Power and signals reach the moving head of a laser marker through its lift column, which is full of fixed blocks. This part protects the harness on that way and rises with the head.

- Datum: the column's middle on the base plate, head lowered; z up. Stroke: 90 mm.
- Path: upright at x 18.5, y 0. The lift motor's side is at x 14.
- Holes on the way: 9 mm in the two lower blocks, 8.5 mm in the top block and the head's bed, 8.1 mm in the carriage that moves it.
- The lowest of these blocks has its underside at z 96. The harness must not rub on it at any height.
- The bed's upper face is at z 312.5; nothing but the harness may stand above it here.
- Rubber bushes, 7.2 mm outside, grip the harness at both ends. Their collars add 2.5 mm to each end.
- Load: only the harness's drag.
- 1,000 a year.

A harness that moves 90 mm past fixed edges would chafe, so it gets a rigid sleeve that moves with it. With hardly any load, a sawn length of thin 6063-T6 tube is enough; it is anodised black.

The outside is 8 mm. That fits the carriage closely, where the tube is glued, and runs free in the other holes. It passes the motor with 0.5 mm to spare. The wall is only 0.5 mm, which leaves a 7 mm bore for the wires and squeezes the 7.2 mm bushes enough to hold them.

The length of 303 mm follows from both ends of the stroke. Lowered, the tube reaches from z 7 to 310, and the upper bush's collar ends flush with the bed. Raised by 90 mm, its lower end is at z 97, inside the lowest block, but the collar still reaches down to 94.5, which is 1.5 mm below that block. The wires therefore never touch that block's edge, and the collars cover the sawn ends.

The model, in FreeCAD:

```python
"""Cable tube, upright from its lower end, which is at the brief's z 7 with the head lowered.

CABLE_TUBE_Z and HEAD_Z count from the underside of the machine's feet, 55 mm below the brief's datum.
"""

import FreeCAD as App
import Part
from FreeCAD import Vector

CABLE_TUBE_D = 8
CABLE_TUBE_WALL = 0.5
CABLE_TUBE_Z = 62
HEAD_Z = 359.5
BED_T = 8
BED = HEAD_Z + BED_T
BUSH_COLLAR = 2.5
CABLE_TUBE_L = BED - BUSH_COLLAR - CABLE_TUBE_Z

outer = Part.makeCylinder(CABLE_TUBE_D / 2, CABLE_TUBE_L)
bore = Part.makeCylinder(CABLE_TUBE_D / 2 - CABLE_TUBE_WALL, CABLE_TUBE_L)
tube = outer.cut(bore)

result = tube
Part.show(result)
```
